- Two of these rollers guide the back of a helicopter's tail-drive belt from a large pulley into a narrow tube.
- Belt: 9 mm wide, running at 6.6 m/s. It turns 32° over the roller, with up to 200 N in the strand.
- The belt tends to climb. The large pulley has a flange under the belt only, so this roller must stop it from above.
- Axle: a fixed upright 5 mm screw. Two 685 bearings (5 × 11 × 5) stand on it with a 1 mm shim between their inner rings.
- The lower bearing's underside lies 1 mm below the belt's lower edge.
- The two axles are 35.9 mm apart.
- Dust and spray mist. 600 a year.

The strand loads the roller with 2 × 200 N × sin 16° = 110 N, which is little for two 685 bearings. What matters more is holding the roller along its axle, because the belt pushes up against its flange.

I leave a 1 mm web inside, between the two outer rings. It matches the shim between the inner rings, so the bearings hold the roller both ways without clips. The seats are bored to 10.99 for a light press.

The drum is 15 mm across, which leaves 2 mm over the bearings and makes about 8,400 rpm. The flange is 19 mm across and 1.5 thick, and starts 0.5 mm above the belt's edge. Two such flanges pass each other easily at 35.9 mm centres.

It is turned from 6061 bar, bored from each end down to the web, and anodised.

CAD program (build123d, mm):

```python
"""Idler. Its flange keeps the belt down on the flange of the large pulley; the web between its bearings takes that thrust."""

from build123d import *

BEARINGS = {6002: (15, 32, 9), 6001: (12, 28, 8), 6000: (10, 26, 8), 6806: (30, 42, 7), "F6800": (10, 19, 5), "F688": (8, 16, 5), 688: (8, 16, 5), 685: (5, 11, 5)}  # ISO 15
LEAD_IN = 0.5
M7 = 0.01
FLANGE_T = 1.5
IDLER_D = 15
IDLER_WEB = 1
IDLER_WEB_D = 9.5
IDLER_W = 2 * BEARINGS[685][2] + IDLER_WEB


def stepped(z, *steps, edge=LEAD_IN):
    """(diameter, z) along steps of (diameter, length), chamfered at both ends; a bore takes a negative edge."""
    points = []
    for d, length in steps:
        points += [(d, z), (d, z + length)]
        z += length
    (d0, z0), (d1, z1), c = points[0], points[-1], abs(edge)
    return [(d0 - 2 * edge, z0), (d0, z0 + c), *points[1:-1], (d1, z1 - c), (d1 - 2 * edge, z1)] if edge else points


def half_section(outside, bore=0):
    """The sketch that a turned piece is revolved from; bore is a diameter or a list like outside."""
    inside = bore if isinstance(bore, list) else [(bore, outside[0][1]), (bore, outside[-1][1])]
    with BuildSketch(Plane.XZ) as sketch:
        Polygon(*[(d / 2, z) for d, z in outside + inside[::-1]], align=None)
    return sketch.sketch


_, race, width = BEARINGS[685]
with BuildPart() as idler:
    revolve(half_section(stepped(0, (IDLER_D, IDLER_W - IDLER_WEB / 2), (IDLER_D + 4, FLANGE_T), edge=0.3),
                         stepped(0, (race - M7, width), (IDLER_WEB_D, IDLER_WEB), (race - M7, width + FLANGE_T - IDLER_WEB / 2), edge=-0.3)))

result = idler.part
```
